This shaft lies on the elbow axis of a rehabilitation machine and carries torque from a pinion at its middle to a swinging link at each end.

Angles are seen from the near end, anticlockwise from the rear, with the links pointing forward.
- Links: 3 mm steel, inner faces 131 mm apart. Each has three 4.5 mm holes at 10, 100 and 190 degrees and a 4 mm pin hole at 280, all at 11 mm radius.
- A 12 mm bronze bush is pressed through each link and 9 mm on into the shaft.
- Pinion: bore 30 mm, 16 mm wide, held by a 6 mm radial pin at 222 degrees.
- A 6 mm radial pin at 53 degrees, 54.85 mm from the middle toward the near end, works a switch. Its root lies 7 mm from the axis.
- Plastic bearings of 30.1 and 30.2 mm bore rub on the shaft.
- Worst load: 40 N m, with 1,720 N sideways at the middle.
- 1,500 a year; the machine is carried by hand.

The pinion and bearings set the outside at 30 mm, and the bushes ask for 12 mm in the ends. I run the 12 mm bore right through, which leaves a 9 mm wall for all the cross pins and end screws.

Stress is low. If one end took all 40 N m, torsion would be 40,000 / 5,170 = 8 MPa. The side load bends the shaft by 1,720 x 131 / 4 = 56 N m, or 22 MPa. Aluminium 6061-T6 is enough, and weighs 0.21 kg where steel would weigh 0.6 kg. The surface stays bare, so its wear under the plastic bearings is to be tested.

The pins are the tighter spots. At the pinion, 40 N m at 15 mm radius is 2,670 N, or about 50 MPa over the 6 x 9 mm bearing area in the wall. The end pins are tighter still: if one end took all 40 N m, its pin at 11 mm radius would carry 3,640 N, or about 100 MPa over the 4 x 9 mm that a 12 mm long pin has in the shaft. 6061-T6 yields at about 275 MPa.

Each end has three M4 threads, 11 mm deep, and one hole for a 4 mm spring pin, which carries torque without slip. The bore is finished from both ends, as a boring bar slim enough for 12 mm chatters well short of 131 mm deep: one half in the same chucking as the outside, the other with the shaft held by its finished outside in a collet, so that both bush seats run true. The end and pin holes are drilled in one jig.

The part in build123d (millimetres):

```python
"""Torque tube. It lies on the elbow axis between the links, and carries the pinion and the plastic bearings. The origin is on the axis at mid length; with the links pointing forward, X points to the rear, Y up and Z to the near end."""

from math import cos, radians, sin
from build123d import *

SIDES = (-1, 1)  # far, near
SHEET = 2
PLATE = 3
FIT = 0.05
EDGE = 0.3
LINK_OUT = 68.5  # half width
LINK_IN = LINK_OUT - PLATE
PINION_PIN, PINION_ANGLE = (6, 16), 222  # the pin's diameter and length, and its angle
TUBE_D = 30  # torque tube
HUB_CIRCLE, HUB_SCREWS, HUB_PIN_ANGLE, HUB_PIN, HUB_THREAD = 11, (10, 100, 190), 280, (4, 12), 11  # radius and angles of screws and pin at each end
DECK_Y = 62
BUSH_D = 12
LIMIT = (27.8, 15.9, 10.3)
DOG = (6, 20)
DOG_ANGLE = 53
DOG_Y = LIMIT[2] / 2 + SHEET - DECK_Y


def polar(r, angle, about=(0, 0)):
    return about[0] + r * cos(radians(angle)), about[1] + r * sin(radians(angle))


HUB_HOLES, HUB_PIN_AT = [polar(HUB_CIRCLE, angle) for angle in HUB_SCREWS], polar(HUB_CIRCLE, HUB_PIN_ANGLE)

with BuildPart() as shaft:
    Cylinder((TUBE_D - FIT) / 2, 2 * LINK_IN)
    Hole(BUSH_D / 2)
    chamfer(shaft.edges().filter_by(GeomType.CIRCLE), EDGE)
    for side in SIDES:
        with Locations(*[Pos(*at, side * LINK_IN) * Rot(90 - 90 * side, 0, 0) for at in HUB_HOLES]):
            Hole(4 / 2, HUB_THREAD)  # M4
            Hole(3.3 / 2, HUB_THREAD + 2)
        with Locations(Pos(*HUB_PIN_AT, side * LINK_IN) * Rot(90 - 90 * side, 0, 0)):
            Hole(HUB_PIN[0] / 2, HUB_THREAD)
    with BuildSketch(Plane.YZ.rotated((0, 0, PINION_ANGLE))):
        Circle(PINION_PIN[0] / 2)
    extrude(amount=TUBE_D, mode=Mode.SUBTRACT)
    with BuildSketch(Plane.YZ.rotated((0, 0, DOG_ANGLE))):
        with Locations((0, -DOG_Y)):
            Circle(DOG[0] / 2)
    extrude(amount=TUBE_D, mode=Mode.SUBTRACT)

result = shaft.part
```
